Three lines, 24, 18 and 8 mm thick, rise through the hollow turning joint of a robot's base and twist by 145° each way, and this fixed tube keeps them apart from the joint's grease. Heights are from the underside of the base's deck, where the tube is held by four M5 threads on an 88 mm circle: the deck has a 70 mm bore, 20 mm deep, with an O-ring recess at its lower edge, the reducer above turns with a 74 mm bore, a 70 mm shaft seal in the turntable runs on the tube from 160 to 167 mm, and the turntable's own 76 mm hole ends at 172 mm. The seal turns at up to 222°/s, and 300 tubes are needed a year.

One outside diameter serves the deck's bore and the shaft seal: 70 mm less 0.04 mm of play. That leaves 2 mm all round inside the turning reducer. The bore is 62 mm, so the two thick lines, 42 mm side by side, have room to wind round each other, and the wall is still 4 mm.

The tube ends 176 mm above the deck's underside. That is 9 mm past the seal and 4 mm past the turntable's hole, so the cables bend over the tube's edge and don't touch the hole's. But up there they turn with the turntable while the tube stands still, so they rub on its edge, and a 0.5 mm chamfer would be too sharp for their sheaths. Both ends of the bore are therefore rounded to 1.5 mm and polished.

Outside, such a chamfer would be too small as well: the tube is pushed up through the seal from below, and an end still 69 mm across can fold the seal's lip. So the top has a smooth taper to 66 mm over its last 5.5 mm. It begins 3.5 mm past the seal, and leaves 0.5 mm of flat beside the bore's rounding.

A flange of 104 × 6 mm at the bottom carries four 5.5 mm holes and closes the O-ring's recess. Shaft seals usually ask for a hardened track; this one runs at only 0.14 m/s, so the tube is plain C45, and its wear is to be tested. Tube and flange are turned from hollow bar, which saves boring out 182 mm of solid, and are oiled against rust.

CAD program (CadQuery, mm):

```python
"""Cable tube."""

import cadquery as cq

FIT = 0.04  # comes off a spigot
LEAD_IN = 0.5
CLEAR = {3: 3.4, 4: 4.5, 5: 5.5, 6: 6.6, 8: 9, 10: 11, 12: 13.5}
DECK_UNDER_Z = 68
TUBE_D, TUBE_BORE, TUBE_FLANGE, TUBE_FLANGE_T, TUBE_TOP = 70, 62, 104, 6, 244
TUBE_TIP, TUBE_TAPER = 66, 5.5  # the top's diameter and the taper's length: it opens the shaft seal's lip
TUBE_ROUND = 1.5  # at both ends of the bore, polished: the cables rub there

TUBE_L = TUBE_TOP - DECK_UNDER_Z


def turn():
    """A tube with a tapered top and a bore that is rounded at both ends."""
    flange, outside, bore = TUBE_FLANGE / 2, (TUBE_D - FIT) / 2, TUBE_BORE / 2
    return (
        cq.Workplane("XZ")
        .moveTo(bore + TUBE_ROUND, -TUBE_FLANGE_T)
        .lineTo(flange - LEAD_IN, -TUBE_FLANGE_T)
        .lineTo(flange, -TUBE_FLANGE_T + LEAD_IN)
        .lineTo(flange, -LEAD_IN)
        .lineTo(flange - LEAD_IN, 0)
        .lineTo(outside, 0)
        .lineTo(outside, TUBE_L - TUBE_TAPER)
        .lineTo(TUBE_TIP / 2, TUBE_L)
        .lineTo(bore + TUBE_ROUND, TUBE_L)
        .tangentArcPoint((bore, TUBE_L - TUBE_ROUND), relative=False)
        .lineTo(bore, -TUBE_FLANGE_T + TUBE_ROUND)
        .tangentArcPoint((bore + TUBE_ROUND, -TUBE_FLANGE_T), relative=False)
        .close()
        .revolve(360, (0, 0), (0, 1))
    )


screw_holes = (
    cq.Workplane("XY", origin=(0, 0, -TUBE_FLANGE_T))
    .polarArray(44, 45, 360, 4)
    .circle(CLEAR[5] / 2)
    .extrude(TUBE_FLANGE_T)
)

result = turn().cut(screw_holes)
```
